We need the left side wall of a small wire feeder's housing. It closes that side and holds the sheet cover; the feed motor hangs on the opposite wall.

Datum: the front face of the feeder's back plate, with heights from the underside of the cover.

- Back plate: M3 screws come through it from behind at heights 31 and 68 mm, on a line 3.2 mm in from the cover's left edge.
- Cover: a U of 1.21 mm sheet round top, front and bottom, 80 mm high outside, its front 77 mm ahead of the datum. The inside bend radius is 5 mm. It slides on from the front, and its M3 screws enter at heights 26 and 61 mm on the same line.

The load is a hand on the cover. Flux fumes are about. Quantity: 400 a year.

All four screws enter through the edges of this wall, and that decides its thickness. In 6.35 mm plate, an M3 thread leaves 1.7 mm of metal on each side. In 3 mm sheet it would leave none, and folded flanges would be needed. So the cheek is a laser-cut 6061 plate, with its edge threads made in a jig and an anodised finish against the fumes.

It reaches 75.8 mm forward, so its front edge lies against the inside of the cover and the screws pull metal on metal. It is 77.2 mm high, which leaves 0.2 mm above and below for the cover to slide on.

The two front corners are rounded to 5.5 mm. That is more than the cover's inside radius of 5 mm, so the corners do not ride up on the bends.

The part in build123d (millimetres):

```python
"""Inner cheek. The back plate's front face is at Y -22, the cover's underside at Z 164 and its left edge at X 62; forward is -Y."""

import math
from build123d import *

RIGHT = (1, 0, 0)
BACK = (0, 1, 0)
FRONT = (0, -1, 0)
UP = (0, 0, 1)
CUT = Mode.SUBTRACT
PITCH = {3: 0.5, 4: 0.7, 5: 0.8, 6: 1, 8: 1.25}
GA18 = 1.21
PLATE_6 = 6.35


class Spots:
    """A pattern of holes: their mouths, and the way that the face looks."""

    def __init__(self, way, points):
        self.way, self.points = Vector(way), [Vector(p) for p in points]

    def deeper(self, depth):
        return Spots(self.way, [p - self.way * depth for p in self.points])

    def opposite(self, depth):
        """The same holes from the far face of a wall."""
        return Spots(-self.way, self.deeper(depth).points)

    def on(self, *frames):
        """The pattern as it lies in the frames' parent."""
        way = Plane(frames[0]).from_local_coords(self.way) - frames[0].position
        return Spots(way, [Plane(f).from_local_coords(p) for f in frames for p in self.points])

    def seats(self, *frames):
        return [f * Location(Plane(p, z_dir=self.way)) for f in frames or [Location()] for p in self.points]


FEEDER_Y = -22
FEEDER, FEEDER_R = (62, 128, -99, 164, 244), 5
CHEEK_XS = (FEEDER[0] + PLATE_6 / 2, FEEDER[1] - PLATE_6 / 2)
CHEEK_SCREWS = Spots(BACK, [(x, FEEDER_Y + PLATE_6, z) for x in CHEEK_XS for z in (195, 232)])
FEEDER_COVER_SCREWS = Spots(FRONT, [(x, FEEDER[2], z) for x in CHEEK_XS for z in (190, 225)])


def across(way, at):
    """The sketch plane square to an axis: its coordinates are (y, z), (x, z) or (x, y)."""
    return {RIGHT: Plane.YZ.offset(at), BACK: Plane.XZ.offset(-at), UP: Plane.XY.offset(at)}[way]


def rect(u0, u1, v0, v1, r=0, mode=Mode.ADD):
    with Locations(((u0 + u1) / 2, (v0 + v1) / 2)):
        RectangleRounded(abs(u1 - u0), abs(v1 - v0), r, mode=mode) if r else Rectangle(abs(u1 - u0), abs(v1 - v0), mode=mode)


def round_corners(sketch, points, r):
    fillet([v for v in sketch.vertices() if any(math.dist((v.X, v.Y), p) < 0.01 for p in points)], r)


def holes(spots, d, depth, mode=CUT):
    with Locations(*spots.seats()):
        Cylinder(d / 2, depth, align=(Align.CENTER, Align.CENTER, Align.MAX), mode=mode)


def tapped(spots, m, depth):
    """Blind threads, with the tap drill's run-out below them."""
    holes(spots, m, depth)
    holes(spots, round(m - PITCH[m], 1), depth + 3 * PITCH[m])


def level(spots, **at):
    """The pattern moved along its axes on to the face at x, y or z."""
    return Spots(spots.way, [(at.get("x", p.X), at.get("y", p.Y), at.get("z", p.Z)) for p in spots.points])


side = 0

x, front, low, top = CHEEK_XS[side], FEEDER[2] + GA18, FEEDER[3] + GA18 + 0.2, FEEDER[4] - GA18 - 0.2
with BuildPart() as p:
    with BuildSketch(across(RIGHT, x - PLATE_6 / 2)) as s:
        rect(front, FEEDER_Y, low, top)
        round_corners(s, [(front, low), (front, top)], FEEDER_R + 0.5)
    extrude(amount=PLATE_6)
    tapped(level(CHEEK_SCREWS, x=x, y=FEEDER_Y), 3, 7)
    tapped(level(FEEDER_COVER_SCREWS, x=x, y=front), 3, 5.5)

result = p.part
```
